A tilting flight camera sits in an open cage at the nose of a 0.64 kg racing quadcopter. This piece closes the cage on top, and the craft sometimes lands on it.

Measure x forward from the craft's centre and heights from this piece's underside.
- Four posts end at the underside, tapped M3, at (73, ±14.5) and (32, ±13).
- Two upright side plates press against the underside. Their tabs, 8.5 mm long in x, 1.5 mm thick and 2.3 mm tall, enter it at (48, ±14.55).
- The camera pivots about a cross axis at x = 55, 13.5 mm below. Its lens barrel is 14.6 mm in diameter, its front ring 17 mm, and it reaches 22.8 mm from the pivot. It tilts from 25 to 70 degrees up and must never touch.

Quantity: 300 a year.

The lens rises past this plate when the camera looks up, so the plate is a fork. Its opening has a rounded back at x = 51 and spreads to about 22 mm near the nose. At 70° the barrel clears the back of the opening by 1.1 mm.

I rout it from 2.5 mm 7075-T6 and anodise it black. That thickness swallows the 2.3 mm tabs, so they don't stand proud when the craft lands on its back.

The tab slots are 1.7 mm wide and 9.6 mm long with round ends, so no square corners need cutting. About 1.3 mm of metal remains outside them. Four 3.2 mm holes take M3 screws into the posts, which draw the plate down on the side plates' edges.

An 8.5 x 15.5 mm window behind the fork saves 0.9 g. The bar behind it still joins the two prongs.

CAD program (CadQuery, mm):

```python
"""Cage roof."""

import cadquery as cq

ROOF_T = 2.5
SIDE_T = 1.5
SIDES = (-1, 1)
NOSE_POST = (73, 14.5)
CAGE_POST = (32, 13)
M3_CLEAR = 3.2
SIDE_Y = 14.55  # middle of a camera side plate
TAB_W = 8.5
TAB_PLAY = 0.2
TAB_SLOT = (TAB_W - 0.6, SIDE_T + TAB_PLAY)  # between its ends' centres, and across
ROOF_TAB_X = 48
ROOF_HALF = [(51, 6.2, 6), (68, 10.5, 10), (76.3, 11, 3), (76.3, 17.9, 3.4), (58, 16.6, 60), (28.5, 16.9, 3.5), (28.5, 10.5, 3), (32.5, 6, 4)]
ROOF_WINDOW = (42, 8.5, 15.5, 1.5)  # x, length, width, corner radius


def both_sides(point):
    return [(point[0], side * point[1]) for side in SIDES]


def mirrored(half):
    """The other half of an outline, in running order."""
    return [(x, -y, r) for x, y, r in reversed(half)]


def outline(corners):
    """A sketch from (x, y, radius) corners."""
    points = [corner[:2] for corner in corners]
    shape = cq.Sketch().polygon(points + points[:1])
    for x, y, radius in corners:
        if radius:
            corner = cq.selectors.NearestToPointSelector((x, y, 0))
            shape = shape.reset().vertices(corner).fillet(radius)
    return shape.reset()


window_x, window_length, window_width, window_radius = ROOF_WINDOW
window = (
    cq.Workplane("XY")
    .center(window_x, 0)
    .rect(window_length, window_width)
    .extrude(ROOF_T)
    .edges("|Z")
    .fillet(window_radius)
)

roof = (
    cq.Workplane("XY")
    .placeSketch(outline(ROOF_HALF + mirrored(ROOF_HALF)))
    .extrude(ROOF_T)
    .cut(window)
    .pushPoints(both_sides((ROOF_TAB_X, SIDE_Y)))
    .slot2D(TAB_SLOT[0] + TAB_SLOT[1], TAB_SLOT[1])
    .cutBlind(ROOF_T)
    .pushPoints(both_sides(NOSE_POST) + both_sides(CAGE_POST))
    .circle(M3_CLEAR / 2)
    .cutBlind(ROOF_T)
)

result = roof
```
